The back of the left prism body on our binoculars needs closing against dust, and the neck strap has to attach there.

Datum: the eyepiece axis, at the body's rear face. The body's outline there is three blended lobes: radius 16 on the axis, 16 at 16.75 outboard and 15.75 up, 17 at 32.5 outboard and 1 down. The rubber skin on the body ends 2.5 mm forward of the face. A guide tube of 29.92 diameter stands on the face and must pass freely. The sliding eyepiece sleeve, 34 across, comes to 2.2 mm from the face; a 38 mm ring on it comes to 5.5 mm. Tapped M2 holes are at 1.2 outboard, 19.3 up, and 15.8 outboard, 11.1 down.

The strap is 10 mm webbing. Its snatch is 200 N rearward. We need 50,000 a year.

A lidded shape with a strap loop suits injection-moulded ABS. The deck round the eyepiece is 2 mm thick, which leaves the sleeve 0.2 mm at the end of its travel. The rim reaches 2.5 mm forward over the body to meet the rubber, so dust has a corner to turn. The tube's hole is 30.3, so the tube locates on the body and not on plastic.

The lug stands below the outboard lobe. Its slot is 10.5 x 2 and its bar 3 x 7, deep in the direction of the pull. With 200 N at mid-span, 200 x 10.5 / 4 = 525 N mm on about 23 mm³ gives 23 MPa, against roughly 40 for ABS. The legs flare into the cover, and a bead along the rim runs into them. Two M2 screws and cement hold the cover.

Outboard of the eyepiece and above it the cover rises into a pointed ear, cored from inside to leave a wall of about 2.1 mm at its foot, 3 mm higher up, and a solid tip.

CAD program (CadQuery, mm):

```python
"""Left rear cover.

The origin is on the binoculars' hinge axis, with Y up and Z rearward. The brief's datum, the eyepiece axis
at the body's rear face, is at (-32.5, -21.5, 58). All is drawn right-handed, outboard to +X, and mirrored at the end.
"""

from math import cos, radians, sin, sqrt, tan
import cadquery as cq


def polar(r, angle):
    return cq.Vector(r * cos(radians(angle)), r * sin(radians(angle)))


UP = cq.Vector(0, 0, 1)
OBJ, EYE = cq.Vector(65, -22.5), cq.Vector(32.5, -21.5)
MID = (OBJ + EYE) * 0.5 + UP.cross(OBJ - EYE) * 0.5
FRONT, PARTING, REAR = 2, 15.5, 58
BODY_ROWS = [(FRONT, 21.1, 16.4, 16.4), (PARTING, 21.3, 16.6, 16.6), (REAR, 17, 16, 16)]
SIDES, BODY_SIDES = (90, None, -110), (None, None, -45)  # top, hinge side and underside, of the covers and of the metal
REAR_SCREWS = [EYE + polar(19.3, a) for a in (86.5, -35)]  # the second is next to the strap lug
REAR_SEAM = 55.5
COVER_T = 2
COVER_PLAY = 0.15
REAR_LOBES = (18.9, 18.6, 18.6)
SHOULDER, CREST, HOOD_R = REAR + COVER_T, 82, 26
CREST_LOBES = [(cq.Vector(44, -22), 14), (cq.Vector(37, 2), 3.5), (EYE, 17)]
LUG_ANGLE, STRAP_W, STRAP_T = -95, 10, 2  # for 10 mm webbing
LUG_H, LUG_OUT, LUG_BAR, LUG_LEG, LUG_WAIST = 7, 5.8, 3, 3.3, SHOULDER - 0.2
TUBE_D = 30


def lobed(z, lobes, sides=SIDES):
    """(centre, radius) lobes joined by tangent arcs: bulging, hollow (negative) or straight (None)."""
    joins = []
    for (a, ra), (b, rb), r in zip(lobes, lobes[1:] + lobes[:1], sides):
        span = (b - a).Length
        cosine = ((r - rb) ** 2 - (r - ra) ** 2 - span**2) / (2 * (r - ra) * span) if r else (ra - rb) / span
        along = (b - a).normalized()
        out_a = along * cosine - UP.cross(along) * sqrt(1 - cosine**2)
        out_b = (b - a + out_a * (r - ra)) * (1 / (r - rb)) if r else out_a
        joins.append((a + out_a * ra, b + out_b * rb, UP.cross(out_a), UP.cross(out_b), r))
    edges = []
    for (start, end, leaving, arriving, r), following in zip(joins, joins[1:] + joins[:1]):
        edges.append(cq.Edge.makeTangentArc(start, leaving, end) if r else cq.Edge.makeLine(start, end))
        edges.append(cq.Edge.makeTangentArc(end, arriving, following[0]))
    return cq.Wire.assembleEdges(edges).moved(cq.Location(cq.Vector(0, 0, z)))


def outline(z, *radii, grow=0, sides=SIDES):
    """Cross-section of a housing at level z."""
    return lobed(z, [(c, r + grow) for c, r in zip((OBJ, MID, EYE), radii)], [s and s + grow for s in sides])


def body(row, grow=0):
    return outline(*row, grow=grow, sides=BODY_SIDES)


def hood(wall):
    """The shoulder that rises round the eyepiece and ends in a pointed ear; with a wall, the room under it."""
    crest = lobed(CREST - wall, [(c, r - wall) for c, r in CREST_LOBES])
    start, sides = (REAR, BODY_SIDES) if wall else (REAR_SEAM, SIDES)
    shape = cq.Solid.makeLoft(
        [
            outline(start, *REAR_LOBES, grow=-wall, sides=sides),
            outline(SHOULDER - wall / 3, *REAR_LOBES, grow=-wall - 0.15, sides=sides),
            crest,
        ],
        True,
    )
    cone = cq.Solid.makeCone(HOOD_R + wall, HOOD_R + wall + 0.6, 30, EYE + UP * (SHOULDER - 2 * wall), UP)
    return cq.Workplane(obj=shape).cut(cq.Workplane(obj=cone))


def lug_workplane(x, z):
    """Workplane at level z, x out from the objective's axis towards the strap lug."""
    return cq.Workplane(cq.Plane(OBJ + polar(x, LUG_ANGLE) + UP * z, polar(1, LUG_ANGLE), UP))


def upright_workplane(x, angle):
    """Workplane standing on the seam, x out from the objective's axis at the angle and y up."""
    return cq.Workplane(cq.Plane(OBJ + polar(x, angle) + UP * REAR_SEAM, polar(1, angle), polar(1, angle - 90)))


def rear_cover():
    r, half, bar = REAR_LOBES[0], STRAP_W / 2 + 0.25 + LUG_LEG, REAR_LOBES[0] + LUG_OUT - LUG_BAR
    draft = 4 * tan(radians(1.5))
    bead = (  # runs into the strap lug
        upright_workplane(0, LUG_ANGLE)
        .polyline([(r - 2.5, 0), (r + 0.5, 0), (r + 0.5 - draft, 4), (r - 2.5 + draft, 4)])
        .close()
        .revolve(35 - LUG_ANGLE, (0, 0), (0, 1))
    )
    bead_end = (
        upright_workplane(r - 1, 35)
        .polyline([(0, 0), (1.5, 0), (1.5 - draft, 4), (0, 4)])
        .close()
        .revolve(180, (0, 0), (0, 1))
    )
    lug_profile = (  # its legs flare into the cover
        cq.Sketch()
        .polygon(
            [
                (r - 4.5, -half - 2.5),
                (r + LUG_OUT, -half),
                (r + LUG_OUT, half),
                (r - 4.5, half + 2.5),
                (r - 4.5, -half - 2.5),
            ]
        )
        .vertices()
        .fillet(2.5)
    )
    lug = lug_workplane(0, REAR_SEAM).placeSketch(lug_profile).extrude(LUG_H, taper=1.5)
    strap_profile = cq.Sketch().rect(STRAP_T, STRAP_W + 0.5).vertices().fillet(0.9)
    strap = lug_workplane(bar - STRAP_T / 2, LUG_WAIST).placeSketch(strap_profile).extrude(5, both=True, taper=-1.5)
    metal = cq.Solid.extrudeLinear(body(BODY_ROWS[2], COVER_PLAY + 0.2), [], UP * (REAR_SEAM - REAR))
    tube = cq.Workplane("XY").pushPoints([EYE]).circle(TUBE_D / 2 + COVER_PLAY).extrude(CREST + 1)
    screws = cq.Workplane("XY").pushPoints(REAR_SCREWS).circle(1.2).extrude(CREST + 1)
    return (
        hood(0)
        .union(bead.union(bead_end))
        .union(lug)
        .cut(strap)
        .cut(hood(2.3))
        .cut(cq.Workplane(obj=metal))
        .cut(tube)
        .cut(screws)
    )


result = rear_cover().mirror("YZ")
```
